- First bone of a robot finger; six in each robot, 12 a year. Handled indoors, in view.
- Origin on the root axis, which runs along y. The finger hangs along −z and closes toward −x.
- Root drive: a drum 14 across and 21 wide. Its −y end has two M2 threads, at z ±4.5, and two 3 mm dowel holes, at x ±4.5, each pair on a 9 mm circle; the other end has a central 3 mm dowel hole. The drive's case is 20 wide and round at 10 mm radius. Peak torque is 3 N m.
- The fingertip's motor, 20 × 20, hangs with its axis at z −50 and reaches up to z −14. It is screwed from its +x face with M3 at z −27.5 and −18.5. Its lead leaves that face at z −34.
- The next bone's head sweeps a 10 mm radius round z −50.
- A rubber pad is bonded on the −x side, level with the motor at x −10.

A motor has to sit inside the bone, so the link is a channel, milled from 6061, tumbled and painted. It is 28 mm wide and open toward the gripping side, where the motor goes in. The back wall is 4 mm, with two screw holes and one for the lead.

At the root the cheeks form a fork 0.3 mm wider than the drum. Two M2 screws draw the 3.5 mm cheek tight. The other cheek, 3.2 mm, rides on one dowel and isn't bent inward.

Dowels carry the torque: 3 / 0.009 = 333 N each, or 32 MPa in the cheek's 3 × 3.5 mm. The screws only clamp.

The channel ends at z −38.5, 1.5 mm clear of the next bone's head.

The part in FreeCAD (millimetres):

```python
"""Proximal finger link."""

import math
import FreeCAD as App
import Part
from FreeCAD import Vector

PROXIMAL_L = 50
CLEAR = {2: 2.4, 3: 3.4, 4: 4.5, 5: 5.5, 6: 6.6, 8: 9.0}
HEAD = {2: 3.8, 3: 5.5, 4: 7.0, 5: 8.5, 6: 10.0, 8: 13.0}
PIN_3 = (3, 8)
PIN_PRESS = 0.01
X, Y = Vector(1, 0, 0), Vector(0, 1, 0)


def circle_of(diameter, count, first=0.0):
    return [(diameter / 2 * math.cos(a), diameter / 2 * math.sin(a)) for a in (math.radians(first + 360 * k / count) for k in range(count))]


def outline(y, corners):
    """A face at y from corners (x, z, radius), counterclockwise in x and z; it looks along -y."""
    points, radii = [Vector(c[0], y, c[1]) for c in corners], [c[2] if len(c) > 2 else 0 for c in corners]
    bends = []
    for k, (point, r) in enumerate(zip(points, radii)):
        come, go = (point - points[k - 1]).normalize(), (points[(k + 1) % len(points)] - point).normalize()
        turn = come.getAngle(go)
        inward = (go - come).normalize()
        run = r * math.tan(turn / 2)
        bends.append((point - come * run, point + inward * (r / math.cos(turn / 2) - r), point + go * run))
    edges = []
    for (start, crown, end), following in zip(bends, bends[1:] + bends[:1]):
        if (end - start).Length > 1e-6:
            edges.append(Part.Arc(start, crown, end).toShape())
        if (following[0] - end).Length > 1e-6:
            edges.append(Part.LineSegment(end, following[0]).toShape())
    return Part.Face(Part.Wire(edges))


def drill(shape, spots, direction, d, depth):
    """Holes from the spots along direction."""
    return shape.cut([Part.makeCylinder(d / 2, depth, spot, direction) for spot in spots])


def sink(shape, spots, direction, size, depth, head_depth=0.0):
    """Clearance holes, counterbored for the heads."""
    shape = drill(shape, spots, direction, CLEAR[size], depth)
    if head_depth:
        shape = drill(shape, spots, direction, HEAD[size] + 0.5, head_depth)
    return shape


FINGER_HALF = 10
DRUM_W = 21
FINGER_BOLTS, FINGER_LEAD, DRUM_SPOTS, DRUM_PINS = (22.5, 31.5), 16, circle_of(9, 2, 90), circle_of(9, 2)
LINK_HALF = 14
LINK_BACK = 14
FORK_PLAY, LINK_SUNK = 0.3, 1.8                   # a fork is so much wider than its drum; depth of a screw's head


def link_fork(link, corners):
    """Two screws draw one cheek onto the drum, and two dowels drive it, each with 333 N at the root drive's peak torque. A third carries the other cheek."""
    link = link.cut(outline(DRUM_W / 2 + FORK_PLAY, corners).extrude(Y * -(DRUM_W + FORK_PLAY)))
    link = sink(link, [Vector(x, -LINK_HALF, z) for x, z in DRUM_SPOTS], Y, 2, LINK_HALF, LINK_SUNK)
    link = drill(link, [Vector(x, -LINK_HALF, z) for x, z in DRUM_PINS], Y, PIN_3[0] - PIN_PRESS, LINK_HALF)
    return drill(link, [Vector(0, LINK_HALF, 0)], Y * -1, PIN_3[0] - PIN_PRESS, LINK_HALF)


def make_proximal_finger_link():
    h, end = FINGER_HALF, FINGER_HALF + 1.5 - PROXIMAL_L
    profile = outline(LINK_HALF, [(-h, end), (LINK_BACK, end, 2), (LINK_BACK, -10, 6), (h, 0, 12), (h, h, h - 2), (-h, h, h - 1)])
    link = profile.extrude(Y * (-2 * LINK_HALF))
    link = link_fork(link, [(-20, -60), (h, -60), (h, -13), (20, -13), (20, 20), (-20, 20)])
    return sink(link, [Vector(LINK_BACK, 0, z - PROXIMAL_L) for z in (*FINGER_BOLTS, FINGER_LEAD)], X * -1, 3, LINK_BACK - h)


result = make_proximal_finger_link()
Part.show(result)
```
